A fixed, hollow axle for a driven wheel. Positions run along it from the tyre's middle, positive toward the motor.

- Arm: face at +43, bore 70, six M8 taps on 126 from 30°.
- Wheel bearings: two 32912 (60 × 85 × 17), back faces at +24 and −15. A nut, M60 × 1.5, starts at −15 and ends at −23.
- Wheel seal: 70 bore, from +25 to +32.
- Drive shaft inside: 17 to 20 mm, growing to 30 at +13, with a 48 mm collar from +44. It needs a 6903 bearing (30 × 7) at −24 and a 20 × 30 × 7 seal from +5.
- Planet carrier: seats at −24, with three M8 screws and three 8 mm dowels alternating on 45.

Loads: 9.8 kN up at the tyre, 4.9 kN sideways 135 mm below the axle, and 462 N·m from the carrier. We build 400 a year.

Everything here shares one axis, so I turn the spindle from tempered 42CrMo4 bar, with seats, thread and seal land in one chucking. The 70 mm land is induction hardened and ground, as a lip runs on it for life.

A 142 mm flange, 10 mm thick, bolts to the arm, and a spigot centres it. Behind the nose bearing the bore steps from 26 mm to 42 and then 56 mm, following the drive shaft and its collar. The weakest loaded section is at the inner bearing's shoulder, 60 mm outside and 42 inside. It sees 9,810 × 0.024 + 4,905 × 0.135 = 898 N·m, or 56 MPa.

The dowels take the carrier's torque: 462 / (3 × 0.0225) = 6.8 kN each, or 136 MPa in shear. Their holes keep a position tolerance of 0.02 mm so that all three bear. Only 2.4 mm of metal is left between these holes and the thread's run-out groove, which is the tight spot.

The part in build123d (millimetres):

```python
"""Spindle."""

import math
from collections import namedtuple
from build123d import *

Turned = namedtuple("Turned", "outside inside grooves", defaults=((), ()))
Holes = namedtuple("Holes", "kind d depth at way through head pitch", defaults=("+Z", False, None, None))
Taper = namedtuple("Taper", "bore outside width cup")
WAYS = {"+X": (1, 0, 0), "-X": (-1, 0, 0), "+Y": (0, 1, 0), "-Y": (0, -1, 0), "+Z": (0, 0, 1), "-Z": (0, 0, -1)}
PITCH = {3: 0.5, 4: 0.7, 5: 0.8, 6: 1, 8: 1.25, 10: 1.5}
CLEAR = {3: 3.4, 4: 4.5, 5: 5.5, 6: 6.6, 8: 9, 10: 11}
PILOT_PLAY = 0.05
BEARING_GRIP = 0.01
NUT_PITCH = 1.5
DOWEL_GRIP = 0.02  # a dowel is pressed into a hole from an undersize reamer, and slides in the planet carrier's 8.03 mm hole


def polar(radius, angle):
    return radius * math.cos(math.radians(angle)), radius * math.sin(math.radians(angle))


def bolt_circle(pcd, count, start, z, centre=(0, 0)):
    spots = [polar(pcd / 2, start + 360 * k / count) for k in range(count)]
    return [(centre[0] + x, centre[1] + y, z) for x, y in spots]


def moved_to(points, z):
    return [(x, y, z) for x, y, _ in points]


B6903 = (17, 30, 7)
T32912 = Taper(60, 85, 17, 14)
HUB_SEAL = (70, 90, 7)
SPINDLE_SEAL = (20, 30, 7)


def nut_relief(d, face):
    """The run-out of a lock nut's thread; it reaches under the bearing, whose face lies at that z."""
    return d - 2.3, face - NUT_PITCH, face + NUT_PITCH


ARM_OUT = 65
PAD_Z = 43
PAD_D = 144
ARM_BORE = 70
SPINDLE_PCD, SPINDLE_FLANGE_Z, SPINDLE_NOSE, SPINDLE_END = 126, 33, -24, 47.5
INNER_CONE_Z, OUTER_CONE_Z = 24, -15  # back faces of the two wheel bearings
ARM_SPINDLE_TAPS = Holes("tap", 8, ARM_OUT - PAD_Z, bolt_circle(SPINDLE_PCD, 6, 30, ARM_OUT), "+Z", True)
COLLAR_Z = 44
SPINDLE_SEAL_Z = 5
SPINDLE = Turned(
    [(T32912.bore, SPINDLE_NOSE, 1), (T32912.bore, OUTER_CONE_Z), (T32912.bore - BEARING_GRIP, OUTER_CONE_Z + 1), (T32912.bore - BEARING_GRIP, INNER_CONE_Z),
     (HUB_SEAL[0], INNER_CONE_Z, 0.8), (HUB_SEAL[0], SPINDLE_FLANGE_Z), (PAD_D - 2, SPINDLE_FLANGE_Z, 0.8), (PAD_D - 2, PAD_Z, 0.5), (ARM_BORE - PILOT_PLAY, PAD_Z), (ARM_BORE - PILOT_PLAY, SPINDLE_END, 0.8)],
    [(B6903[1] + BEARING_GRIP, SPINDLE_NOSE, 0.4), (B6903[1] + BEARING_GRIP, SPINDLE_NOSE + B6903[2] + 0.1), (26, SPINDLE_NOSE + B6903[2] + 0.1),  # H7: the standing ring slides in
     (26, SPINDLE_SEAL_Z), (SPINDLE_SEAL[1], SPINDLE_SEAL_Z), (SPINDLE_SEAL[1], SPINDLE_SEAL_Z + SPINDLE_SEAL[2], 0.5), (42, SPINDLE_SEAL_Z + SPINDLE_SEAL[2]),
     (42, COLLAR_Z - 2), (56, COLLAR_Z - 2), (56, SPINDLE_END, 0.8)],
    [nut_relief(T32912.bore, OUTER_CONE_Z)])
SPINDLE_BOLT_HOLES = Holes("drill", CLEAR[8], PAD_Z - SPINDLE_FLANGE_Z, moved_to(ARM_SPINDLE_TAPS.at, SPINDLE_FLANGE_Z), "-Z", True)
NOSE_PCD, NOSE_DOWEL = 45, (8, 16)
NOSE_TAPS = Holes("tap", 8, 15, bolt_circle(NOSE_PCD, 3, 150, SPINDLE_NOSE), "-Z")
NOSE_DOWEL_HOLES = Holes("ream", NOSE_DOWEL[0] - DOWEL_GRIP, 10, bolt_circle(NOSE_PCD, 3, 90, SPINDLE_NOSE), "-Z")
HIGH = (Align.CENTER, Align.CENTER, Align.MAX)


def broken(outline, start, end):
    """An outline with its chamfers cut; start and end are the diameters to which its end faces run."""
    ring = [(start, outline[0][1]), *outline, (end, outline[-1][1])]
    points = []
    for before, corner, after in zip(ring, ring[1:], ring[2:]):
        if len(corner) == 2:
            points.append(corner)
            continue
        for other in (before, after):
            run = math.hypot((other[0] - corner[0]) / 2, other[1] - corner[1])
            points.append(tuple(c + (o - c) * corner[2] / run for c, o in zip(corner[:2], other)))
    return points


def outlines(shape):
    outside = broken(shape.outside, 0, 0)
    inside = broken(shape.inside, shape.outside[0][0], shape.outside[-1][0]) if shape.inside else []
    return outside, inside


def is_inner_groove(shape, groove):
    _, low, high = groove
    wall = lambda line: next((a[0] for a, b in zip(line, line[1:]) if a[1] <= (low + high) / 2 <= b[1]), 0)
    return abs(wall(shape.inside) - groove[0]) < abs(wall(shape.outside) - groove[0])


def radial_face(points):
    return Face(Wire.make_polygon([(d / 2, 0, z) for d, z in points]))


def half_section(shape):
    outside, inside = outlines(shape)
    low, high = outside[0][1], outside[-1][1]
    if not inside:
        inside = [(0, low), (0, high)]
    elif inside[0][1] > low:
        inside = [(0, low), *inside]
    face = radial_face(outside + inside[::-1])
    for groove in shape.grooves:
        floor, start, end = groove
        mouth = floor + (-12 if is_inner_groove(shape, groove) else 12)
        face -= radial_face([(floor, start), (mouth, start), (mouth, end), (floor, end)])
    return face


def mouth(point, way):
    return Location(Plane(point, z_dir=WAYS[way]))


def tap_drill(d, pitch=None):
    return round(d - (pitch or PITCH[d]) + 0.01, 1)


def ream_drill(d):
    return round(d - 0.2, 1)


def drilled_depth(holes):
    """How deep the drill's full diameter goes before the tap or the reamer."""
    if holes.through or holes.kind == "drill":
        return holes.depth
    return holes.depth + (2.5 * PITCH[holes.d] if holes.kind == "tap" else 1)


def drill(*rows):
    for holes in rows:
        with Locations(*(mouth(point, holes.way) for point in holes.at)):
            Cylinder(holes.d / 2, holes.depth, align=HIGH, mode=Mode.SUBTRACT)
            if drilled_depth(holes) > holes.depth:
                Cylinder((tap_drill(holes.d) if holes.kind == "tap" else ream_drill(holes.d)) / 2, drilled_depth(holes), align=HIGH, mode=Mode.SUBTRACT)
            if isinstance(holes.head, tuple):
                Cylinder(holes.head[0] / 2, holes.head[1], align=HIGH, mode=Mode.SUBTRACT)
            elif holes.head:
                Cone(holes.d / 2, holes.head / 2, (holes.head - holes.d) / 2, align=HIGH, mode=Mode.SUBTRACT)


def turned(shape, *holes):
    with BuildPart() as piece:
        revolve(half_section(shape), Axis.Z)
        drill(*holes)
    return piece.part


result = turned(SPINDLE, SPINDLE_BOLT_HOLES, NOSE_TAPS, NOSE_DOWEL_HOLES)
```
